- Joins a ball bearing's outer ring to a flat carrier plate, on which the two slide sideways together.
- Datum: the outer ring's rear face; plus is rearward.
- Outer ring: 58.5 mm diameter, 17 mm long, with chamfers of 0.6 mm in front and 0.8 mm behind. Its rear seat runs from 55.2 to 56.9 mm, its front face from 55.2 to 57.3 mm. It must not turn in the cover or fall out forwards.
- Plate: up to 1 mm may lie between ring and plate. 3 kN passes there, mostly at two opposite ears 17.4 mm wide.
- Sleeve through the middle: 36.4 mm. It ends the sideways shift at 1 mm.
- A disc spring, 52 mm outside, presses the bottom on the plate with 230 N.
- Clutch fingers turn 20 mm in front of the datum; keep 2 mm clear.
- Dust, splash, -40 to 120 °C. Quantity: 300,000 a year.

I make a cup of 0.6 mm DC01 sheet. It is soft enough to draw and to have its rim rolled over the ring at assembly; zinc plating protects it from splash.

The thrust only squeezes the bottom. If just the ears' width bears, the area is 2 × 17.4 × 0.85 = 30 mm², and 3 kN gives about 100 MPa, half of a yield near 200 MPa.

- Bore 58.46 mm: a light press of 0.04 mm on the ring, which locates it and keeps it from turning.
- Rear corner: 0.8 mm inside radius, restruck after drawing, to match the ring's chamfer and leave the seat flat.
- Front lip: rolled in to 55.5 mm, so it covers 0.9 mm of the ring's flat face. It ends 2.4 mm behind the fingers.
- Hole: 36.4 + 2 × 1 = 38.4 mm, pierced after drawing so that it stays round. Its edge is the stop.

The model, in FreeCAD:

```python
"""Cover. A cup over the outer ring. Its bottom floats on the plate.

The origin is on the axis, level with the clutch fingers: the brief's datum is at z = 20, and +Z is rearward.
"""

import FreeCAD as App
import Part
from FreeCAD import Vector

OUTER_D, OUTER_FRONT, OUTER_REAR = 58.5, 3, 20
COVER_CORNER = 0.8
COVER_T, COVER_FIT, COVER_LIP_D = 0.6, 0.04, 55.5
COVER_BORE = OUTER_D - COVER_FIT
SHIFT = 1  # self-centring travel from the middle
SEAT_D = 36.4
COVER_HOLE = SEAT_D + 2 * SHIFT  # its edge meets the sleeve and ends the shift


def rounded_cylinder(radius, front, rear, front_fillet, rear_fillet):
    body = Part.makeCylinder(radius, rear - front, Vector(0, 0, front))
    rear_edge = max(body.Edges, key=lambda e: e.CenterOfMass.z)
    body = body.makeFillet(rear_fillet, [rear_edge])
    front_edge = min(body.Edges, key=lambda e: e.CenterOfMass.z)
    return body.makeFillet(front_fillet, [front_edge])


room = rounded_cylinder(COVER_BORE / 2, OUTER_FRONT, OUTER_REAR, COVER_T, COVER_CORNER)

# mouth, inside the rolled lip
mouth = Part.makeCylinder(COVER_LIP_D / 2, OUTER_FRONT)
hole = Part.makeCylinder(COVER_HOLE / 2, 2 * OUTER_REAR)

cover = rounded_cylinder(
    COVER_BORE / 2 + COVER_T,
    OUTER_FRONT - COVER_T,
    OUTER_REAR + COVER_T,
    2 * COVER_T,
    COVER_CORNER + COVER_T,
)
cover = cover.cut(room).cut(mouth).cut(hole).removeSplitter()

result = cover
Part.show(result)
```
